Needed: 800,000 a year, sixteen per battery module, of the conductor that joins a cell's end to a copper terminal on the circuit board below. Both joints are laser welds.
- Current: 32 A for one minute, at most 5.5 A/mm² in the straight run.
- Datum: the cell's axis and its end face. The terminal's top lies 15.2 mm below the axis; it is 22 mm wide and reaches from 1.5 to 11.5 mm beyond the end face. A second conductor uses its far half.
- A plastic plate covers the cell's end, with its outer face 0.9 mm beyond it and a round hole of 9.8 mm on the axis. The shorter cell of a pair may lie 0.3 mm deeper.
- Cells vary in length, so the lower joint must tolerate some shift.

Copper 0.3 mm thick is thin enough to weld through and to follow the cell. At the terminal's full width of 22 mm the leg has 6.6 mm², so 32 A gives 4.8 A/mm². Above the leg the strip narrows to a 9 mm head, since little current passes beyond the weld.

A dimple 1.2 mm deep reaches through the plate's hole. That is the plate's 0.9 mm plus the 0.3 mm by which a cell may lie deeper, so it touches the cell before the strip meets the plastic. Its cone, 9.4 mm wide at the base, is centred by the hole within about 0.5 mm, and its 7 mm floor is the weld area.

The foot is bent outward with a 0.5 mm radius and ends 5.8 mm beyond the cell, short of the terminal's middle. Being flat, it can be welded wherever it lands. A progressive die makes it all; the corners of the leg and head are rounded, the two at the foot's end are square, and the part is nickel plated.

CAD program (CadQuery, mm):

```python
"""Link. The cell's axis is z, and the foot points away from the cell. The cell's end face is at z = -1.2, the strip's inner face at z = 0; y points up."""

import math

import cadquery as cq

WIDE_PLAY = 0.3  # where the tolerances of several pieces add up
CELL_Z = 22
HOLDER_LIP = 0.9
LINK_T, LINK_W, LINK_HEAD, LINK_SHOULDER, LINK_FOOT, LINK_R, LINK_CORNER, DIMPLE = 0.3, 22, (9, 7.5), -2, 4.6, 0.5, 2, 7
TERMINAL_T = 0.8
DIMPLE_H = HOLDER_LIP + WIDE_PLAY  # it reaches the shorter cell of a pair before the link meets the holder
BOARD_Z = 4.4
BOARD_T = 1.6
BOARD_TOP = BOARD_Z + BOARD_T
LINK_DROP = CELL_Z - BOARD_TOP - TERMINAL_T

bend = LINK_R + LINK_T
half = [(LINK_W / 2, bend - LINK_DROP), (LINK_W / 2, LINK_SHOULDER), (LINK_HEAD[0] / 2, LINK_HEAD[1])]
leg = (
    cq.Workplane("XY")
    .polyline(half + [(-x, y) for x, y in reversed(half)])
    .close()
    .extrude(LINK_T)
    .edges("|Z")
    .edges("not <Y")
    .fillet(LINK_CORNER)
)

mid = 1 - math.sqrt(0.5)  # the middle of a quarter arc, from its corner, per radius
inner = LINK_T - LINK_DROP
foot = (
    cq.Workplane("YZ")
    .moveTo(bend - LINK_DROP, 0)
    .threePointArc((bend * mid - LINK_DROP, bend * mid), (-LINK_DROP, bend))
    .lineTo(-LINK_DROP, LINK_FOOT)
    .lineTo(inner, LINK_FOOT)
    .lineTo(inner, bend)
    .threePointArc((inner + LINK_R * mid, LINK_T + LINK_R * mid), (bend - LINK_DROP, LINK_T))
    .close()
    .extrude(LINK_W / 2, both=True)
)

# the dimple reaches the cell's end
dimple = cq.Workplane(
    obj=cq.Solid.makeCone(DIMPLE / 2, DIMPLE / 2 + DIMPLE_H, DIMPLE_H, pnt=cq.Vector(0, 0, -DIMPLE_H))
)
link = leg.union(foot).union(dimple).cut(dimple.translate((0, 0, LINK_T)))

result = link
```
